- Sets the distance between a gear and a ball bearing on one shaft in a robot's gear box, and passes on the force when the gear is pressed home, about 5 kN.
- Shaft: 30 mm, up to 3,400 rpm.
- At 0 mm: the gear's hub face, 40 mm outside.
- At 9 mm: the bearing's inner ring, 33.8 mm outside. Its seal lies 0.4 mm behind the ring's face, and the outer ring's face begins at 39 mm.
- From 1 mm on, another gear surrounds the place with a 39 mm bore and turns at a different speed.
- Greased room.
- 60 a year.

The part only has to be square and the right length, so it is a plain ring turned from C45 bar.

It is 9 mm long. The bore of 30.1 mm slides over the journal without a press, because the gear beside it already grips the shaft.

The outside is 35 mm. That covers the inner ring's whole face and overhangs it by 0.6 mm, where the seal is set back 0.4 mm and isn't touched. It also leaves 2 mm to the other gear's bore.

The section is π/4 × (35² − 30.1²) = 250 mm², so 5 kN presses it with 20 MPa, and with about 30 where it meets the narrower bearing ring. Soft steel is enough. Chamfers of 0.3 mm keep burrs off both faces.

CAD program (FreeCAD, mm):

```python
"""Gear spacer, along z. The gear's hub face, 0 mm in the brief, is at z = 73, and the bearing's inner ring at z = 82."""

import math
import FreeCAD as App
import Part
from FreeCAD import Vector

WIDE_PLAY = 0.1  # goes on the bore, so that it slides over the journal
J5_TEETH = (56, 68)
J4_TEETH = (74, 86)
J4_INPUT_X = 89
TUBE_BEARING = {"bore": 30, "outside": 42, "width": 7}


def broken(points):
    """A turned profile of (radius, z); a third number chamfers that corner."""
    out = []
    for before, point, after in zip([points[-1], *points], points, [*points[1:], points[0]]):
        for other in (before, after) if len(point) > 2 else (point,):
            share = point[2] / math.dist(point[:2], other[:2]) if len(point) > 2 else 0
            out.append((point[0] + (other[0] - point[0]) * share, point[1] + (other[1] - point[1]) * share))
    return out


def turned(points):
    corners = [Vector(r, 0, z) for r, z in broken(points)]
    face = Part.Face(Part.makePolygon(corners + corners[:1]))
    return face.revolve(Vector(0, 0, 0), Vector(0, 0, 1), 360)


J5_GEAR_L = J4_TEETH[0] - J5_TEETH[0] - 1
J4_BEARING_X = J4_INPUT_X - TUBE_BEARING["width"]
GEAR_SPACER_X = J5_TEETH[0] + J5_GEAR_L
GEAR_SPACER = [((TUBE_BEARING["bore"] + WIDE_PLAY) / 2, GEAR_SPACER_X, 0.3), (17.5, GEAR_SPACER_X, 0.3), (17.5, J4_BEARING_X, 0.3), ((TUBE_BEARING["bore"] + WIDE_PLAY) / 2, J4_BEARING_X, 0.3)]

result = turned(GEAR_SPACER)
Part.show(result)
```
